Operators lift a dispensing valve out for cleaning every shift, without tools, and the needle must return to the same height. Design the piece that holds the valve.

Datum: valve axis, z = 0 at the middle of the bracket behind; x right, y rearward, mm.

- Valve: body 28 across, widening to 30 at a step that must sit at z 8.5
- Fluid elbow, pointing 45° forward to the right at z −19: its stub is up to 9.3 wide, and its upright leg, 11 across, is centred 24 from the axis. It comes up with the valve
- An air elbow starts above z 15
- Bracket: face at y 34, 32 high, countersunk M4 screws from behind at x ±6
- An M4 wing screw from the left clamps the valve, with about 300 N by hand

The valve weighs under 0.3 kg. One per robot, 400 a year.

The valve's own step does the height setting: it rests on the top of a ring bored 28.1 mm, whose upper face is at z 8.5. Loosen the wing screw, lift, and the valve is out.

The elbow would catch under a closed ring, so the ring has a 12 mm gap at 45° to the front right. The stub passes with 1.3 mm at each side, while the leg rises just outside the ring.

An open ring has to stand the clamping force. The wall is 4.45 mm thick and 17 mm high. Some 300 N at about 14 mm from the neck gives 300 x 14 / (17 x 4.45² / 6) = 75 MPa, against roughly 240 MPa yield for 6061-T6. Radii of 3.5 mm ease the corners at neck and boss.

A boss on the left gives the wing screw 6.4 mm of thread. The neck, 24 mm wide, has two M4 threads for the bracket.

It is milled and bored as a closed ring, so the bore stays round, and only then opened. Black anodising wipes clean.

CAD program (CadQuery, mm):

```python
"""Valve holder."""

import math
import cadquery as cq

THREAD_PITCH = {3: 0.5, 4: 0.7, 5: 0.8, 6: 1, 20: 1.5}
TOOL_FRONT = -64
BRACKET_T = 6
HOLDER_SCREW_X = 6
VALVE_Y = -104
VALVE_D = 28
HOLDER_D, HOLDER_H, HOLDER_NECK, HOLDER_BOSS = 37, 17, 24, 20.5
HOLDER_GAP = 12
INLET_ANGLE = -45


def tap(plane, origin, points, m, depth, through=False):
    """Tapped holes; a blind one is drilled two pitches deeper than its thread."""
    start = cq.Workplane(plane, origin=origin).pushPoints(points)
    holes = start.circle(m / 2).extrude(depth)
    if not through:
        core = (
            cq.Workplane(plane, origin=origin)
            .pushPoints(points)
            .circle((m - THREAD_PITCH[m]) / 2)
            .extrude(depth + 2 * THREAD_PITCH[m])
        )
        holes = holes.union(core)
    return holes


def holder_ring():
    """The valve holder before its ring is opened."""
    reach = TOOL_FRONT - BRACKET_T - VALVE_Y
    neck = cq.Workplane("XY").box(HOLDER_NECK, reach, HOLDER_H, centered=(True, False, True))
    boss = cq.Workplane("XY", origin=(-HOLDER_BOSS, 0, 0)).box(
        HOLDER_BOSS, 10, HOLDER_H, centered=(False, True, True)
    )
    bore = cq.Workplane("XY").circle((VALVE_D + 0.1) / 2).extrude(HOLDER_H, both=True)
    return (
        cq.Workplane("XY")
        .circle(HOLDER_D / 2)
        .extrude(HOLDER_H / 2, both=True)
        .union(neck)
        .union(boss)
        .edges("|Z")
        .filter(
            lambda e: abs(math.hypot(e.Center().x, e.Center().y) - HOLDER_D / 2) < 0.01
            and e.Center().x < HOLDER_D / 2 - 1
        )
        .fillet(3.5)
        .cut(bore)
        .cut(tap("XZ", (0, reach, 0), [(-HOLDER_SCREW_X, 0), (HOLDER_SCREW_X, 0)], 4, 8))
        .cut(tap("YZ", (-HOLDER_BOSS, 0, 0), [(0, 0)], 4, HOLDER_BOSS - VALVE_D / 2 + 1, through=True))
    )


gap = (
    cq.Workplane("XY")
    .box(HOLDER_D / 2, HOLDER_GAP, 2 * HOLDER_H)
    .translate((HOLDER_D / 2, 0, 0))
    .rotate((0, 0, 0), (0, 0, 1), INLET_ANGLE)
)

result = holder_ring().cut(gap)
```
